A small needle valve on a vacuum oven needs a screwed cover that guides its stem and stops it when fully open, 800 a year. Heights count from the top face of the brass body, 25 mm wide and 40 mm long, which has an M16 x 1 thread 10 mm deep. The stainless stem has an M8 x 1 thread that works in this part; its 9.9 mm shoulder stands 14 mm below the face when shut and must stop after 6 mm of lift. The knob's underside is 11 mm above the face when shut, finger torque puts about 300 N along the stem, and an O-ring lower down seals the vacuum.

The stop fixes the length below the face. The shoulder rises from 14 to 8 mm below it, so the threaded spigot is 8 mm long and its flat end is the stop.

I turn the part from brass C360, which cuts cleanly and runs against a stainless stem without galling. Both threads are cut in one chucking, so the stem stays in line with the seat below.

Above the face sits a hexagon, 22 mm across flats and 8 mm high. Its flats stay within the 25 mm body, and it takes a spanner and leaves 3 mm under the knob. Together, hexagon and spigot give the M8 thread 16 mm of length, twice its diameter, which steadies the stem against side push on the knob.

The M16 x 1 spigot has a relief under the hexagon, so that it seats flat on the body, and a chamfered lead-in. No seal is needed here, as the O-ring below holds the vacuum.

The part in OpenSCAD (millimetres):

```openscad
// Bonnet, drawn upside down: z = 0 is the body's top face, and z counts down into the body.

$fn = 96;

BONNET_THREAD = [16, 1];  // diameter, pitch
STEM_THREAD = [8, 1];
BONNET_AF = 22;
BONNET_H = 8;
BONNET_L = 8;

eps = 0.01;

// A solid of revolution through [diameter, z] points.
module turned(profile) {
    rotate_extrude()
        polygon(concat(
            [[0, profile[0][1]]],
            [for (p = profile) [p[0] / 2, p[1]]],
            [[0, profile[len(profile) - 1][1]]]
        ));
}

module hexagon(flats, z0, z1) {
    translate([0, 0, z0])
        cylinder(r = flats / 2 / cos(30), h = z1 - z0, $fn = 6);
}

// A male thread on a shoulder at z = 0, with its relief and lead-in.
module spigot(thread, length) {
    d = thread[0];
    pitch = thread[1];
    step = 0.7 * pitch;
    relief = 1.6 * pitch;
    root = d - 2 * step;
    turned([
        [root, -eps],
        [root, relief],
        [d, relief + step],
        [d, length - step],
        [root, length]
    ]);
}

difference() {
    union() {
        hexagon(BONNET_AF, -BONNET_H, 0);
        spigot(BONNET_THREAD, BONNET_L);
    }
    translate([0, 0, -BONNET_H - eps])
        cylinder(d = STEM_THREAD[0], h = BONNET_H + BONNET_L + 2 * eps);
}
```
